A table on a medical pedestal has a 10 mm thick deck, 380 x 296 mm with 3 mm corner radii. Below it hangs a sheet tray, 374 x 290 mm, whose walls end at the deck's underside. We need a bright trim for the deck's rim.
- It covers the deck's cut edge and hides the joint between deck and tray from a standing person.
- It must not stand above the deck, where forearms and cables pass.
- Patients and staff brush against it, and it is wiped with disinfectant.
- It carries no load beyond knocks.
- One side of the table, the back, is out of the patient's view.
- 100 a year, without special tooling.

A flat strip bent round the deck does this without a mould or a machined frame. I take 5052-H32, which bends well and resists corrosion.

The strip is 2 mm thick and 22 mm high. Its top is flush with the deck, so 10 mm cover the cut edge and 12 mm hang over the joint. The tray is 3 mm smaller on each side, so the strip clears its walls.

The four bends have a 3 mm inside radius to match the deck's corners, 1.5 times the thickness. The strip is bonded to the rim, so no screw heads show or catch dirt. Its ends meet in the middle of the back with a 0.6 mm gap, which takes up errors in the strip's length. It can't take up errors between the bends: an inside of exactly the deck's 380 x 296 mm would leave no room for adhesive or bending error. So the inside is 380.4 x 296.4 mm, each within 0.2 mm, which leaves 0.1 to 0.3 mm for adhesive on each side.

Square edges can scratch whoever brushes against the strip. The outer top edge, both bottom edges and the edges of the two ends are therefore rounded to 0.5 mm before it is bonded. The inner top edge stays square and the adhesive fills the joint up to it, so that there is no groove beside the deck.

CAD program (CadQuery, mm):

```python
"""Deck edge."""

import cadquery as cq

DECK = (380, 296)
DECK_R = 3
EDGE_T, EDGE_H, EDGE_GAP, EDGE_ROUND = 2, 22, 0.6, 0.5
GLUE_T = 0.2  # room for adhesive and bending error, on each side
INSIDE = (DECK[0] + 2 * GLUE_T, DECK[1] + 2 * GLUE_T)


def slab(size, r, z0, z1):
    return (
        cq.Workplane("XY", origin=(0, 0, z0))
        .rect(*size)
        .extrude(z1 - z0)
        .edges("|Z")
        .fillet(r)
    )


edge = slab((INSIDE[0] + 2 * EDGE_T, INSIDE[1] + 2 * EDGE_T), DECK_R + EDGE_T, -EDGE_H, 0)
edge = edge.cut(slab(INSIDE, DECK_R, -EDGE_H, 0))
gap = cq.Workplane("XY", origin=(0, DECK[1] / 2, -EDGE_H / 2)).box(EDGE_GAP, DECK[1], EDGE_H)
edge = edge.cut(gap)  # the ends meet at the back

top = edge.faces(">Z").edges().filter(
    lambda e: abs(e.Center().x) > INSIDE[0] / 2 + 0.01 or abs(e.Center().y) > INSIDE[1] / 2 + 0.01
)  # the inner top edge stays square
bottom = edge.faces("<Z").edges()
ends = edge.edges("|Z").filter(lambda e: abs(e.Center().x) < EDGE_GAP)
edge = edge.newObject([*top.vals(), *bottom.vals(), *ends.vals()]).fillet(EDGE_ROUND)  # people brush against these

result = edge
```
